Under a cargo drone hangs a plate with the battery on it and the payload below. Four posts carry it, and this is the post.

Take the upper face of the battery rail, on which the post stands, as zero. The post's upper end lies at 84.5 mm, in a round recess 8.2 mm across and 0.5 mm deep. An M4 bolt comes down from the frame and reaches 9.5 mm into the post. From below, an M4 screw comes through plate and rail and reaches 10 mm in. The battery's flank slides past 5 mm from the post's axis.

Battery and payload together are 16 kg. In a hard landing they weigh double, which makes 78 N of pull per post. The frame bolt also clamps a leg's bracket against the post's upper end, and there the same landing adds about 1 kN of pull. The posts stand in the open, in rain. We build 200 aircraft a year, so 800 posts.

The upper thread takes the most. The landing pulls it with about 1.08 kN, and the bolt must be tightened harder than that, or the joint opens. Tightened with 2 N m it pulls about 2.5 kN, so the thread takes 3.6 kN at most. Over half the surface of a 4 mm cylinder 9.5 mm long, that is 60 MPa of shear. 6061-T6 shears at about 200 MPa, so it bears this easily. Length matters more, because four unequal posts would tilt the plate and pinch the battery. So I take 8 mm round 6061-T6 bar, face it to 84.5 mm and tap both ends on the lathe. Anodising protects it outdoors.

At 8 mm the post drops into its recess with 0.2 mm of play and stays 1 mm clear of the battery. It also leaves 2 mm of wall round an M4 thread.

The threads are blind, 12.5 mm deep below and 11 mm above. Both screws therefore clamp before they bottom, and solid metal stays between them. The ends have 0.3 mm chamfers, so they seat flat.

A post that is round all along turns with the screws as they are tightened or undone. So this one has two flats for a 7 mm spanner, each 0.5 mm deep and 8 mm long, at mid-length where the metal is solid. They are milled before anodising.

CAD program (OpenSCAD, mm):

```openscad
// Hanger post.

$fn = 96;

LEAD = 0.5;  // depth of the recess round the post's upper end
PITCH = 0.7;  // M4
LEDGE_Z = 403;
CARGO_Z = 309;
CARGO_T = 5;
BOX_Z = CARGO_Z + CARGO_T;
RAIL_H = 5;
HANGER_D = 8;
// two flats for a spanner, which keeps the post from turning with its screws
HANGER_AF = 7;
HANGER_FLAT_L = 8;
HANGER_L = LEDGE_Z + LEAD - BOX_Z - RAIL_H;
eps = 0.01;

// A tapped hole from its mouth at the origin up along z; threads stand at their major diameter.
module tapped(size, length) {
    translate([0, 0, -eps]) {
        cylinder(d = size - PITCH, h = length + 2 * PITCH + eps);
        cylinder(d = size, h = length + eps);
    }
}

// A turned rod with chamfered ends.
module rod_of(d, z0, z1, lead = 0.3) {
    rotate_extrude()
        polygon([
            [0, z0],
            [d / 2 - lead, z0],
            [d / 2, z0 + lead],
            [d / 2, z1 - lead],
            [d / 2 - lead, z1],
            [0, z1]
        ]);
}

difference() {
    rod_of(HANGER_D, 0, HANGER_L);

    tapped(4, 12.5);
    translate([0, 0, HANGER_L])
        mirror([0, 0, 1])
            tapped(4, 11);

    for (s = [1, -1])
        translate([0, s * (HANGER_AF + HANGER_D) / 2, HANGER_L / 2])
            cube([HANGER_D, HANGER_D, HANGER_FLAT_L], center = true);
}
```
